Needed: a bearer for one end of the lower shelf of a rolling equipment trolley, 800 a year. The trolley has one at the front and one at the rear.

Measure from the point midway between the corner legs, 71 mm above the floor; x across, z up.

- Corner legs: vertical 19.05 mm round steel tubes at x = ±248. The bearer is welded between them.
- Nothing may hang more than 3 mm below z = 0, where castors swivel. Bought end plugs fit 3/4 inch tube, wall 1 to 2 mm.
- Shelf underside at z = 119, fixed by 4.8 x 32 mm screws from below at x = ±135, entering about 13 mm.
- The shelf slides in over the front bearer. Nut heads 14 mm across and 1.8 mm high project beneath it, centred at x = ±204.5 and ±215.
- Load: 113 N at mid-span.
- Wiped with disinfectant.

A straight cross tube would need both ends shaped to the corner legs. A hoop needs only square cuts, and its own legs lie along the corner legs, where a weld can run in the groove. The 54 mm of straight leg and the first 6 mm of the bend give room for a 30 mm stitch above the castor socket, which is 30 mm deep.

It is S235 tube, 19.05 x 1.2 mm, to suit the plugs and the welding. The load gives 113 N x 458 mm / 4 = 13 Nm, or 46 MPa, so strength is no issue. The leg centres are 457.9 mm apart, which brings the tubes into contact with the corner legs.

The 55 mm bend radius matters for assembly. At x = 197.5, the inner edge of the nearest nut head, the tube has already dropped 4.5 mm, so the 1.8 mm head passes. With a 30 mm radius the tube would still be level there and the head would strike it.

Two 5.3 mm holes go through both walls for the shelf screws. The finish is powder coat.

CAD program (OpenSCAD, mm):

```openscad
// Low hoop.

$fn = 96;

TUBE_D = 19.05;
TUBE_WALL = 1.2;
TUBE_BORE = TUBE_D - 2 * TUBE_WALL;
BEND_R = 55;  // on the centre line, all hoops
MAIN_SPAN = 496;  // between the castor legs, across
LOW_SPAN = MAIN_SPAN - 2 * TUBE_D;
FOOT_Z = 71;  // all tube ends, above the floor
BOARD_T = 18;
LOWER_Z = 208;
LOW_RISE = LOWER_Z - BOARD_T - TUBE_D / 2 - FOOT_Z;
LOWER_SCREW_PITCH = 270;
SCREW_HOLE_D = 5.3;  // through both walls; the tube stays round under the 1 Nm that the screw is given

eps = 0.01;

// An upside-down U of round bar in the XZ plane, its ends at z = -extra.
module bent_bar(span, rise, radius, d, extra = 0) {
    for (side = [0, 1])
        mirror([side, 0, 0]) {
            translate([span / 2, 0, -extra])
                cylinder(d = d, h = rise - radius + extra + eps);
            translate([span / 2 - radius, 0, rise - radius])
                rotate([90, 0, 0])
                    rotate_extrude(angle = 90)
                        translate([radius, 0])
                            circle(d = d);
        }
    translate([0, 0, rise])
        rotate([0, 90, 0])
            cylinder(d = d, h = span - 2 * radius + 2 * eps, center = true);
}

// An upside-down U of tube in the XZ plane, its ends on z = 0.
module arch(span, rise, radius, d, bore) {
    difference() {
        bent_bar(span, rise, radius, d);
        bent_bar(span, rise, radius, bore, extra = 1);
    }
}

module screw_holes(rise, screw_pitch) {
    for (x = [-screw_pitch / 2, screw_pitch / 2])
        translate([x, 0, rise])
            cylinder(d = SCREW_HOLE_D, h = 2 * TUBE_D, center = true);
}

difference() {
    arch(LOW_SPAN, LOW_RISE, BEND_R, TUBE_D, TUBE_BORE);
    screw_holes(LOW_RISE, LOWER_SCREW_PITCH);
}
```
